A belt drive on the side of a robot forearm needs a lid. The datum is the wrist's bend axis, on the forearm's side face.

- Face: round-ended, 110 mm high, from 423 mm behind the axis to 55 mm ahead.
- Inside: pulleys up to 46 mm across, and their shafts, reach 20 mm from the face. A motor's plate, 64 mm long and 92 mm high, with each corner cut off 10 mm along and 18 mm up, lies on the face, 182.5 mm behind the axis on one side of the forearm and 287.5 mm on the other. With its screw heads it reaches 9 mm.
- On the axis: a flange 96 mm across and 5 mm thick. Eight M4 screw heads, 4 mm high, stand on it, evenly spaced on a circle of 86 mm, with one straight ahead.
- Threads: eight M4, at 75, 222 and 361 mm behind the axis and ±45 mm high, and at 39.7 mm ahead and ±16.5 mm. The last two lie under the flange.
- Seal: a gasket 0.8 mm thick when squeezed.

Steel tube winds round the forearm, so stay within 100 mm of the forearm's axis, which lies 53 mm below the face. That tube may lean on the lid with about 30 N. Spray is constant. We make 600 a year.

The tallest things inside reach 20 mm, so the lid is 25 mm high with a 4 mm wall. With the gasket that leaves 1.8 mm over the pulleys. The outer edge is rounded by 11 mm, which keeps it about 91 mm from the forearm's axis and gives the tube a smooth edge to lean on. The eight 8 mm counterbores for the screw heads break through that rounding, and sharp rims there would rub the tube, so each rim is rounded by 1 mm. That leaves the rim's lowest side 21.7 mm high, 1.7 mm over the top of the screw head. With an outer edge of 13 mm it would be only 0.5 mm, and the skin of a sand casting can lie 1 mm low.

A356 cast in sand gives this closed, rounded shell from a pattern, and 600 a year does not repay a metal die. The sides have 1.5° of draft. The sealing face is milled.

Screw bosses 14 mm wide are cast into the wall, with the heads sunk 9 mm. Round the axis, a recess of 98 mm is milled 4.2 mm deep. That is the flange's 5 mm less the 0.8 mm gasket, so the two front bosses land on the flange just as the gasket reaches its thickness. No gasket lies under these two, so with plain screws spray would creep past the heads, down the 4.5 mm holes and in between boss and flange. Each of the two heads therefore has a bonded sealing washer for M4 under it, 7.2 mm across to fit the counterbore and 1 mm thick. It lifts the head's top to 21 mm, still 2.4 mm below the rim.

The model, in CadQuery:

```python
"""Side cover. The bend axis is at x = 795, and ahead is +x; z = 0 is the cover's milled face, 0.8 above the forearm's face when the gasket is squeezed."""

import math
import cadquery as cq


def polar(r, angle):
    return r * math.cos(math.radians(angle)), r * math.sin(math.radians(angle))


def ring(pcd, count, start=0):
    return [polar(pcd / 2, start + 360 * k / count) for k in range(count)]


FOREARM = 795
STOCK = 3
DRAFT = 1.5
CLEAR = {3: 3.4, 4: 4.5, 5: 5.5, 6: 6.6, 8: 9, 10: 11, 12: 13, 16: 18}
FORE_FROM = 372
FORE_H = 55
FORK_PAD = 98
COVER_H = 25
COVER_WALL = 4
COVER_EDGE = 11
RIM_EDGE = 1  # rounds the counterbores' rims, on which the tube may lean
GASKET_GAP = 0.8
TIP_SCREWS = ring(86, 8, -22.5)[:2]  # no gasket lies under these two: a bonded sealing washer goes under each head
RIM_SCREWS = [(x, z) for x in (434, 573, 720) for z in (-45, 45)]  # between the coil's turns
COVER_SCREWS, COVER_FLUTES = RIM_SCREWS + [(FOREARM + x, z) for x, z in TIP_SCREWS], (270, 90) * 3 + (-22.5, 22.5)
FORK_FLANGE_T = 5
COVER_RELIEF = FORK_FLANGE_T - GASKET_GAP  # the two front bosses land on the flange when the gasket is squeezed
SINK_D, SINK = 8, 9


def is_rim(edge):
    """The edges at the mouths of counterbores that run along z."""
    middle = edge.positionAt(0.5).toTuple()[:2]
    return edge.BoundingBox().zmin > COVER_H - SINK + 1 and any(
        abs(math.dist(middle, p) - SINK_D / 2) < 0.01 for p in COVER_SCREWS
    )


def cover_body(wall):
    less = 1 + wall
    return (
        cq.Workplane("XY", origin=((FORE_FROM + FOREARM + FORE_H) / 2, 0, -STOCK))
        .slot2D(FOREARM + FORE_H - FORE_FROM - 2 * less, 2 * (FORE_H - less))
        .extrude(COVER_H + STOCK - wall, taper=DRAFT)
        .faces(">Z")
        .edges()
        .fillet(COVER_EDGE - wall)
    )


def cover_room():
    """Slots that run from the screws outward; left out of the room inside, they become the bosses."""
    room = cover_body(COVER_WALL)
    for (x, y), angle in zip(COVER_SCREWS, COVER_FLUTES):
        dx, dy = polar(10, angle)
        flute = (
            cq.Workplane("XY", origin=(x + dx, y + dy, -STOCK))
            .slot2D(20 + 14, 14, angle)
            .extrude(COVER_H + STOCK, taper=-DRAFT)
        )
        room = room.cut(flute)
    return room


cover = cover_body(0).cut(cover_room())
cover = cover.cut(cq.Workplane("XY", origin=(600, 0, -STOCK)).circle(300).extrude(STOCK))
cover = cover.cut(cq.Workplane("XY", origin=(FOREARM, 0, 0)).circle(FORK_PAD / 2).extrude(COVER_RELIEF))
cover = (
    cover.copyWorkplane(cq.Workplane("XY", origin=(0, 0, COVER_H)))
    .pushPoints(COVER_SCREWS)
    .cboreHole(CLEAR[4], SINK_D, SINK)
)

result = cover.edges().filter(is_rim).fillet(RIM_EDGE)
```
